Each drive wheel of a small indoor robot hangs on an 8 mm thick arm that swings from 5.8° down to 4° up about an 8 mm steel pin, and this part carries one end of that pin. It stands on a 5 mm steel plate with two M4 threads 20 mm apart, one either side of the pin; the pin's axis lies 10 mm above the plate, and the pin reaches 16 mm beyond each face of the arm. At full wheel torque the overhung wheel loads the outer support with about 200 N across the pin. The arm must be located sideways too, dust is constant, nobody will oil it, and 400 are needed a year.

Small swings, dust and no oil suit a plain plastic bearing, so the whole block is acetal and needs no bush. It is milled, and the bore is reamed in a jig to 8.1 mm, so that all blocks carry the pin at the same 10 mm height.

The block is 15 mm wide along the pin. 200 N over 8 x 15 mm is 1.7 MPa, low for acetal. Its flat side stands beside the arm and takes the sideways thrust as well.

At 30 mm long it has room for both screws. Their heads sink 7 mm into the 18 mm height, which leaves 11 mm under them, so an M4 x 16 uses the plate's full 5 mm of thread. Between each head's recess and the bore there remain a little over 2 mm. The block is symmetric, so the same piece fits either side of the arm and either side of the robot.

CAD program (CadQuery, mm):

```python
"""Pivot block."""

import cadquery as cq

CASTOR_H = 55
PLATE_T = 5
PLATE_Z = CASTOR_H
PLATE_TOP = PLATE_Z + PLATE_T
WHEEL_D = 140
AXLE_Z = WHEEL_D / 2
PIVOT_D = 8
PIVOT_Z = AXLE_Z
PIVOT_BORE = PIVOT_D + 0.1
BLOCK_HEADS = 7.5
BLOCK_L, BLOCK_W, BLOCK_H, BLOCK_SCREWS, BLOCK_SINK = 30, 15, PIVOT_Z - PLATE_TOP + 8, [(-10, 0), (10, 0)], 7
CLEAR = {2: 2.4, 3: 3.4, 4: 4.5, 5: 5.5}

pillow = (
    cq.Workplane("XY")
    .box(BLOCK_L, BLOCK_W, BLOCK_H, centered=(True, True, False))
    .faces("<Y")
    .workplane(origin=(0, 0, PIVOT_Z - PLATE_TOP))
    .hole(PIVOT_BORE)
    .faces(">Z")
    .workplane(origin=(0, 0, 0))
    .pushPoints(BLOCK_SCREWS)
    .cboreHole(CLEAR[4], BLOCK_HEADS, BLOCK_SINK)
)

result = pillow
```
